An obstacle radar on a spraying drone's tank needs a cover that also holds it and lets 24 GHz waves through. On the tank's flat nose, from a centre point with x across, y up and z forward, six M3 inserts stand 2 mm proud at x = ±25, y = 18, at x = ±37, y = -7 and at x = ±36, y = -33, and they may stray by some tenths as the tank shrinks; the module is 54 x 32 x 10 mm, its front face is centred at y = -8, z = 21.7 and looks 10 degrees up, and a 2.5 mm lead leaves its back and runs out below. It meets rain, sun, spray and stones, and 2,000 are made a year.

Metal would blind the radar, so the cover is plastic: ASA for the sun, moulded with 2 mm side walls and parted at its rim.

For the radar, the front is thicker than the side walls. At 24 GHz a wave is 12.5 mm long in air and 12.5 / √2.8 = 7.5 mm in ASA with a permittivity of about 2.8, so a 2 mm front would be close to a quarter wave, which reflects most: ((2.8 - 1) / (2.8 + 1))² = 22% on each pass, or some 40% of the echo. Both front facets are therefore half a wave thick, 3.7 mm, at which the reflections from their two faces cancel.

The screw wells stand on the proud inserts, which leaves the rim 0.7 mm clear of the tank. An uneven tank wall then can't rock the cover, and water drains out. The screw holes are slots of 5 x 3.4 mm that point to the middle of the pattern, the way the tank shrinks.

Two ribs inside end on a plane tilted 10 degrees and seat the module's face, so the moulding sets its aim. Two more ribs outside them reach 3 mm further back and fence it in. The module is glued there.

The front has two facets that meet at a ridge 33.7 mm deep, whose inside clears the tilted module. A 6 mm notch at the bottom edge lets the lead out. Inside corners have fillets of 1 mm between the walls and 0.5 mm at ribs and wells.

The part in CadQuery (millimetres):

```python
"""Radar housing. x is across, y up and z forward; z = 0 is its rim, 0.7 mm in front of the tank's nose."""

import math
import cadquery as cq

DRAFT = 0.6  # mouldings
M3_CLEAR = 3.4
INSERT_FLANGE = 2
RADAR_SCREW_SLOT = (5, M3_CLEAR)
RADAR_OUTLINE = [(-55, -43), (55, -43), (69, -2), (62, 24), (36, 37), (-36, 37), (-62, 24), (-69, -2)]
RADAR_RIDGE, RADAR_BROW, RADAR_CHIN = 29.8, 9.72, 20  # depths of the front's inside from the housing's rim
RADAR_WALL, RADAR_FRONT = 2, 3.7  # thickness of the side walls, and of the front: half a 24 GHz wave in ASA, which lets the radar through
RADAR_FILLET, RADAR_ROOT_FILLET = 1, 0.5  # inside: between its walls, and at the roots of ribs and wells
RADAR_BOX, RADAR_AT, RADAR_TILT = (54, 32, 10), (-8, 21), 10  # the module looks so far up, and level in forward flight
RADAR_SCREWS = [(s * x, z) for x, z in ((25, 18), (37, -7), (36, -33)) for s in (-1, 1)]
UP = cq.Vector(0, 0, 1)


def lean(depth, angle=DRAFT):
    """How far a face at that angle runs off over that depth."""
    return abs(depth) * math.tan(math.radians(angle))


def radial(points):
    """Each point of a pattern, with its angle from the pattern's middle."""
    x0, y0 = (sum(values) / len(points) for values in zip(*points))
    return [(x, y, round(math.degrees(math.atan2(y - y0, x - x0))) % 180) for x, y in points]


def inset(points, step):
    """An anticlockwise outline with each side moved inward."""
    moved = []
    for a, b, c in zip(points[-1:] + points[:-1], points, points[1:] + points[:1]):
        before, after = (UP.cross(cq.Vector(*q) - cq.Vector(*p)).normalized() for p, q in ((a, b), (b, c)))
        corner = cq.Vector(*b) + (before + after) * (step / (1 + before.dot(after)))
        moved.append((corner.x, corner.y))
    return moved


RADAR_SEAT, RADAR_WELL, RADAR_NOTCH, RADAR_GAP = 4.3, 10.6, 6, 0.7  # the housing sits on the tank's inserts, with its rim clear of the tank


def radar_roof(over=0.0):
    """All that lies under the inside of the housing's two facets, which meet at a ridge, or under the faces so far over it."""
    low, high = RADAR_OUTLINE[0][1], RADAR_OUTLINE[4][1]
    roof = [(low - 5, -1), (high + 5, -1), (high + 5, RADAR_BROW - lean(5, 28)), (0, RADAR_RIDGE), (low - 5, RADAR_CHIN - 1)]
    return cq.Workplane("YZ", origin=(-80, 0, 0)).polyline(inset(roof, -over)).close().extrude(160)


def radar_form(under=0.0):
    """The radar housing's outside, or the room inside side walls of that thickness."""
    points = inset(RADAR_OUTLINE, under)
    sketch = cq.Sketch().polygon(points + points[:1]).vertices().fillet(14 - under)
    form = cq.Workplane("XY").placeSketch(sketch).extrude(RADAR_RIDGE + RADAR_FRONT + 1, taper=6)
    return form.intersect(radar_roof(0 if under else RADAR_FRONT))


RADAR_AIM = cq.Location((0, *RADAR_AT), (1, 0, 0), -RADAR_TILT)  # the module's face in the housing


def radar_wells(d, z):
    """Round wells at the screws, which start at that height and widen by 1 degree."""
    well = cq.Solid.makeCone(d / 2, d / 2 + lean(RADAR_RIDGE, 1), RADAR_RIDGE, cq.Vector(0, 0, z))
    return cq.Workplane("XY").pushPoints(RADAR_SCREWS).eachpoint(lambda loc: well.moved(loc))


def is_root(edge):
    """Whether a rib or a well meets the roof at that edge."""
    middle = edge.Center()
    if abs(middle.x) > RADAR_OUTLINE[1][0]:
        return False
    return 25 < middle.z < 29 if edge.geomType() == "LINE" else middle.z > 2


def radar_room():
    room = radar_roof().edges(">Z").fillet(RADAR_FILLET)
    room = room.cut(radar_wells(RADAR_WELL, INSERT_FLANGE - RADAR_GAP))  # the screw wells stand on the tank's inserts
    top = RADAR_RIDGE + 2
    rib = cq.Workplane("XY").rect(1.6, 28).extrude(top - 10, taper=DRAFT).rotate((0, 0, 0), (1, 0, 0), 180)
    for x, deeper in ((RADAR_BOX[0] / 2 - 4, 0), (RADAR_BOX[0] / 2 + 1, 3)):  # two ribs seat the module, and two more fence it
        face = cq.Plane(RADAR_AIM * cq.Location((0, 0, -deeper)))
        above = cq.Workplane(face).box(80, 80, 40, centered=(True, True, False))
        for s in (-1, 1):
            room = room.cut(rib.translate((s * x, RADAR_AT[0] + 2, top)).intersect(above))
    room = room.edges().filter(is_root).fillet(RADAR_ROOT_FILLET)
    # all edges of the front are rounded, but not the mouth
    core = radar_form(RADAR_WALL).edges().filter(lambda e: e.BoundingBox().zmin > 1).fillet(RADAR_FILLET)
    return room.intersect(core)


notch = (  # for the lead
    cq.Workplane("XY", origin=(0, RADAR_OUTLINE[0][1] + 1.5, 0))
    .rect(RADAR_NOTCH, 7)
    .extrude(RADAR_NOTCH, taper=4)
)

housing = radar_form().cut(radar_room()).cut(notch).cut(radar_wells(7.2, RADAR_SEAT))
for x, y, angle in radial(RADAR_SCREWS):
    housing = housing.cut(cq.Workplane("XY", origin=(x, y, 0)).slot2D(*RADAR_SCREW_SLOT, angle).extrude(RADAR_SEAT))

result = housing
```
